A robot's base is a box open at the front, and this part closes it to keep dust and fingers away from the motor inside. The box's end face is 168 mm wide and 211 mm high, with its upper corners rounded by 5 mm and a foot 210 mm wide along its lowest 17 mm, round an opening 126 mm wide from 17 to 185 mm above the bench; its M4 threads lie 72 mm either side of the middle, 10 and 201 mm above the bench. It bears no load but knocks, nothing may stand out to catch a sleeve, and 200 are needed a year.

Only a flat lid is needed, so it is laser cut from 4 mm sheet, with no tool to pay for. Aluminium 5052 takes powder coat well and does not rust where the coat is chipped.

The outline is 166 × 209 mm with 5 mm corners, 1 mm inside the box's edges all round, save where the foot runs on to either side. Saw and coating tolerances then never leave the plate standing proud, and its lower edge stays off the bench.

Four countersunk M4 screws keep the front smooth. Their heads are 9 mm wide and sink about 2.2 mm to the 4.5 mm hole, so 4 mm of sheet leaves 1.8 mm under the cone. Thinner sheet of 2 mm would let the cone break through. The plate overlaps the opening by 20 mm at each side, enough to cover it without a seal against light dust.

The model, in build123d:

```python
"""Front plate, drawn lying flat: x runs across from the box's middle, y up from the bench, and z outward from the box's end face."""

import math
from typing import NamedTuple
from build123d import *

BASE_H = 211
CLEARANCE = {3: 3.4, 4: 4.5, 5: 5.5, 6: 6.6, 8: 9}
COUNTERSINK = 2.24  # ISO 10642 head, in diameters
DRILL_POINT = 140
UP, DOWN = 1, -1
BELOW = (Align.CENTER, Align.CENTER, Align.MAX)


class Holes(NamedTuple):
    """Like holes that start on the face at z and run UP or DOWN from it."""
    name: str
    spots: list
    z: float
    way: int
    d: float
    depth: float  # of the full diameter
    blind: bool = False
    thread: int = 0
    thread_depth: float = 0
    counterbore: float = 0
    counterbore_depth: float = 0
    countersink: float = 0
    ream: float = 0
    ream_depth: float = 0


def countersunk(name, spots, z, m):
    return Holes(name, spots, z, DOWN, CLEARANCE[m], z, countersink=COUNTERSINK * m)


BASE_W = 168
BASE_CORNER = 5
FRONT_PLATE_T = 4
PLATE_INSET = 0.5
BASE_END_SPOTS = [(y, z) for y in (-72, 72) for z in (10, BASE_H - 10)]
FRONT_PLATE_HOLES = countersunk("screws", BASE_END_SPOTS, FRONT_PLATE_T, 4)


def drill(*tables, on=Plane.XY):
    """Cuts the holes out of the part that is being built."""
    for holes in tables:
        mouths = [on.location * Location((x, y, holes.z), (180 * (holes.way == UP), 0, 0)) for x, y in holes.spots]
        with Locations(*mouths):
            Cylinder(holes.d / 2, holes.depth, align=BELOW, mode=Mode.SUBTRACT)
            if holes.thread:
                Cylinder(holes.thread / 2, holes.thread_depth, align=BELOW, mode=Mode.SUBTRACT)
            if holes.counterbore:
                Cylinder(holes.counterbore / 2, holes.counterbore_depth, align=BELOW, mode=Mode.SUBTRACT)
            if holes.ream:
                Cylinder(holes.ream / 2, holes.ream_depth, align=BELOW, mode=Mode.SUBTRACT)
            if holes.countersink:
                Cone(0, holes.countersink / 2, holes.countersink / 2, align=BELOW, mode=Mode.SUBTRACT)
            if holes.blind:
                with Locations((0, 0, -holes.depth)):
                    Cone(0, holes.d / 2, holes.d / 2 / math.tan(math.radians(DRILL_POINT / 2)), align=BELOW, mode=Mode.SUBTRACT)


def plate(outline, thickness, *tables):
    with BuildPart() as part:
        extrude(outline, amount=thickness)
        drill(*tables)
    return part.part


def base_plate_outline():
    with BuildSketch() as outline:
        with Locations((0, BASE_H / 2)):
            RectangleRounded(BASE_W - 4 * PLATE_INSET, BASE_H - 4 * PLATE_INSET, BASE_CORNER)
    return outline.sketch


result = plate(base_plate_outline(), FRONT_PLATE_T, FRONT_PLATE_HOLES)
```
